A small circuit board with a back-up battery sits in the cast connector box at a robot arm's foot. It has to lie face up under the lid, so the battery can be changed from above. Heights are from the arm's mounting face, distances from the box's inner wall. The wall has two M5 threads, 112 mm high and 80 mm apart. The opposite wall has an opening from 47 to 157 mm high, for a screwdriver. The lid's opening, centred on the threads, spans 4 to 104 mm from the wall and is 220 mm long, 185 mm high. The board is 70 × 130 mm, with M3 holes 60 × 120 mm apart, on spacers 10 mm long. Leave 40 mm above it for plugs, which are pushed in with 50 N. The box can sweat. 300 a year.

An L of 2 mm DC01 with a single bend: a shelf for the board and a 24 mm leg against the wall. The leg points down, so its two M5 screws sit below the shelf and face the opening opposite, where a straight screwdriver reaches them.

The shelf's top is 127 mm high. With spacers and board that leaves 46 mm up to the lid. It is 84 mm deep and 134 mm wide, just larger than the board, whose centre is 46 mm from the wall. All four board screws are then inside the lid's opening.

Pushing a plug in at the outer edge is the worst load. With 50 N at 84 mm the bend sees 4,200 / 89 = 47 MPa and the edge dips less than 1 mm, so no ribs or side flanges are needed.

The sheet is zinc plated after bending, against damp in the box.

The part in CadQuery (millimetres):

```python
"""Board bracket. Its leg lies on the box's inner wall at x = 0; z = 0 is the shelf's top, 127 mm above the arm's mounting face."""

import cadquery as cq

BOARD_HOLES = (60, 120)
SHELF = (84, 134, 24)
SHELF_T = 2
BOARD_OUT = 46
CLEARANCE = {3: 3.4, 4: 4.5, 5: 5.5, 6: 6.6, 8: 9, 10: 11, 12: 13.5, 16: 17.5, 20: 22}


def make_board_bracket():
    (reach, wide, leg), t = SHELF, SHELF_T
    bracket = (
        cq.Workplane("XZ")
        .polyline([(0, -leg), (t, -leg), (t, -t), (reach, -t), (reach, 0), (0, 0)])
        .close()
        .extrude(wide / 2, both=True)
        .edges(cq.selectors.NearestToPointSelector((t, 0, -t)))
        .fillet(t)
        .edges(cq.selectors.NearestToPointSelector((0, 0, 0)))
        .fillet(2 * t)
    )
    shelf_screws = cq.Workplane("YZ", origin=(t, 0, 9 - leg))
    board_screws = cq.Workplane("XY", origin=(BOARD_OUT, 0, 0))
    return (
        bracket
        .copyWorkplane(shelf_screws)
        .pushPoints([(-40, 0), (40, 0)])
        .hole(CLEARANCE[5])
        .copyWorkplane(board_screws)
        .rarray(*BOARD_HOLES, 2, 2)
        .hole(CLEARANCE[3])
    )


result = make_board_bracket()
```
